- First shaft of a cart's reducer: takes the motor's torque and drives the first gear.
- Datum: joint plane of the case; z away from the motor.
- Motor: flange face at z = -104; its shaft, 19 mm with a 6 x 6 key, reaches to z = -64 and slips in.
- Bearings: 35 x 62 x 14 from z = -74 to -88, and 17 x 40 x 12 from z = 74 to 86. Each needs a shoulder on its inner side.
- A 35 mm lip seal runs at z = -100 to -93. The 35 mm bearing is fitted from that end.
- Mating gear: 88 teeth, module 1.25, 20°, face z = 44 to 66, axis 67.5 mm away.
- 1,500 rpm both ways; at most 14 N m, from the brake. Oil bath.
- 60 a year.

At 67.5 mm between axes and module 1.25, the gear's 88 teeth leave 20 for the pinion. That is too small to bore for a shaft, so the teeth are cut into the shaft itself. 16MnCr5 is turned, hobbed, case-hardened and ground.

The motor's end is hollow and takes the 19 mm shaft directly, which saves a coupling. The bore is blind, so the keyway is slotted into a 26 mm groove where tool and chips run out. A 41 mm collar surrounds that groove and also forms the large bearing's shoulder.

The seal's track is 0.15 mm under 35, so the bearing slides over it and grips only on its seat.

The pinion is 26 mm wide and overlaps the gear by 2 mm each side. The neck beside it is 21 mm, just under the tooth root of 21.9, so the hob runs out freely. At 14 N m the tooth force is 1.1 kN, and the neck bends by about 25 MPa.

CAD program (build123d, mm):

```python
"""Input shaft."""

import math
from build123d import *

K6 = 0.01
ROLLER_FIT = 0.02
STAGES = ((1.25, 20, 88), (1.5, 19, 78), (3, 17, 48))  # module, pinion, gear
PINION_Z = ((42, 68), (4, 38), (-70, -18))
GEAR_HUB_Z = ((38, 66), (-18, 36), (-68, -2))
GEAR_BORE = (24, 40, 78)
BACKLASH = 0.1
GEAR_KEY, GEAR_KEY_Z = ((8, 7, 25, 4, 3.3), (12, 8, 50, 5, 3.3), (22, 14, 63, 9, 5.4)), [sum(hub) / 2 for hub in GEAR_HUB_Z]
B6007 = (35, 62, 14)
B6203 = (17, 40, 12)
NJ205 = (25, 52, 15)
INPUT_SEAL = (35, 52, 7)
TRACK = 0.15
ROOM_H = 74
CASE_H = 104
MOTOR_SHAFT = 19
MOTOR_KEY = (6, 6, 28, 3.5, 2.8)
MOTOR_KEY_Z = 20


def half_section(profile):
    """Half of a turned section from (diameter, z) corners; a third figure is a chamfer or, if negative, a radius."""
    with BuildSketch() as section:
        Polygon(*[(d / 2, z) for d, z, *_ in profile], align=None)
        for d, z, *edge in profile:
            for size in edge:
                (chamfer if size > 0 else fillet)(section.vertices().sort_by_distance((d / 2, z, 0))[0], abs(size))
    return section.sketch


def turned(profile):
    with BuildPart() as part:
        with BuildSketch(Plane.XZ):
            add(half_section(profile))
        revolve(axis=Axis.Z)
    return part.part


def drill_point(d):
    """Length of the cone that a 140 degree drill leaves."""
    return d / 2 * math.tan(math.radians(20))


def key_seat(key, d, z):
    """Where a key lies in a shaft of diameter d, on its +x side."""
    return Plane((d / 2 - key[3], 0, z), x_dir=(0, 0, 1), z_dir=(1, 0, 0))


def shaft_keyway(key, d, z):
    with BuildPart() as slot:
        with BuildSketch(key_seat(key, d, z)):
            SlotOverall(key[2], key[0])
        extrude(amount=key[1])
    return slot.part


def hub_keyway(key, d, low, high):
    with BuildPart() as slot:
        with Locations((0, 0, low)):
            Box(d / 2 + key[4], key[0], high - low, align=(Align.MIN, Align.CENTER, Align.MIN))
    return slot.part


def tip_d(module, teeth):
    return module * (teeth + 2)


def spur_outline(module, teeth):
    """20 degree involute teeth, with a gap on +x."""
    pitch, angle = module * teeth / 2, math.radians(20)
    base, root, tip = pitch * math.cos(angle), pitch - 1.25 * module, pitch + module
    involute = lambda a: math.tan(a) - a
    half_gap = lambda r: (math.pi * module / 2 + BACKLASH) / 2 / pitch - involute(angle) + involute(math.acos(min(base / r, 1)))
    start = max(base, root)
    radii = [start + (tip - start) * (k / 5) ** 1.5 for k in range(6)]
    at = lambda r, a: Vector(r * math.cos(a), r * math.sin(a))
    edges = []
    for k in range(teeth):
        gap, after = (2 * math.pi * n / teeth for n in (k, k + 1))
        edges.append(Edge.make_three_point_arc(at(root, gap - half_gap(start)), at(root, gap), at(root, gap + half_gap(start))))
        for middle, way in ((gap, 1), (after, -1)):
            edges.append(Edge.make_spline([at(r, middle + way * half_gap(r)) for r in radii]))
            if start > root:
                edges.append(Edge.make_line(*(at(r, middle + way * half_gap(start)) for r in (root, start))))
        edges.append(Edge.make_three_point_arc(at(tip, gap + half_gap(tip)), at(tip, (gap + after) / 2), at(tip, after - half_gap(tip))))
    return Face(Wire(edges))


def pinion_blank(stage):
    return [(tip_d(*STAGES[stage][:2]), z) for z in PINION_Z[stage]]


def journal_d(bearing):
    return bearing[0] + (ROLLER_FIT if bearing == NJ205 else K6)


def journal(bearing, way):
    """From the shoulder to the shaft's end, or back."""
    d, end = journal_d(bearing), way * (ROOM_H + bearing[2])
    return [(d, way * ROOM_H), (d, end, 0.5), (0, end)][::way]


INPUT_END, INPUT_NECK, INPUT_NECK_R, INPUT_COLLAR, INPUT_BORE_L = 2 - CASE_H, 21, 2, (41, 26 - ROOM_H), 44
INPUT_KEYWAY = (INPUT_END, MOTOR_KEY_Z + MOTOR_KEY[2] / 2 + 2 - CASE_H)
RUN_OUT_D, RUN_OUT_Z = 26, (INPUT_KEYWAY[1], INPUT_KEYWAY[1] + 8)  # the slotting tool and its chips run out into this groove
INPUT_TRACK_Z = -ROOM_H - B6007[2]
INPUT_SHAFT = [(MOTOR_SHAFT, INPUT_END, 0.5), (INPUT_SEAL[0] - TRACK, INPUT_END, 1), (INPUT_SEAL[0] - TRACK, INPUT_TRACK_Z - 1), (B6007[0] + K6, INPUT_TRACK_Z), (B6007[0] + K6, -ROOM_H),
               (INPUT_COLLAR[0], -ROOM_H, 0.5), (*INPUT_COLLAR, 1), (INPUT_NECK, INPUT_COLLAR[1], -INPUT_NECK_R), (INPUT_NECK, PINION_Z[0][0]), *pinion_blank(0),
               (INPUT_NECK, PINION_Z[0][1]), (INPUT_NECK, ROOM_H, 0.3), *journal(B6203, 1), (0, INPUT_END + INPUT_BORE_L + drill_point(MOTOR_SHAFT)), (MOTOR_SHAFT, INPUT_END + INPUT_BORE_L),
               (MOTOR_SHAFT, RUN_OUT_Z[1]), (RUN_OUT_D, RUN_OUT_Z[1]), (RUN_OUT_D, RUN_OUT_Z[0]), (MOTOR_SHAFT, RUN_OUT_Z[0])]
profile = INPUT_SHAFT
stage = 0

(module, teeth, _), (low, high) = STAGES[stage], PINION_Z[stage]
with BuildPart() as shaft:
    add(turned(profile))
    with BuildSketch(Plane.XY.offset(low)):
        Circle(tip_d(module, teeth))
    extrude(amount=high - low, mode=Mode.SUBTRACT)
    with BuildSketch(Plane.XY.offset(low)):
        add(spur_outline(module, teeth))
    extrude(amount=high - low)
    if stage:
        add(shaft_keyway(GEAR_KEY[stage - 1], GEAR_BORE[stage - 1], GEAR_KEY_Z[stage - 1]), mode=Mode.SUBTRACT)
    else:
        add(hub_keyway(MOTOR_KEY, MOTOR_SHAFT, *INPUT_KEYWAY), mode=Mode.SUBTRACT)

result = shaft.part
```
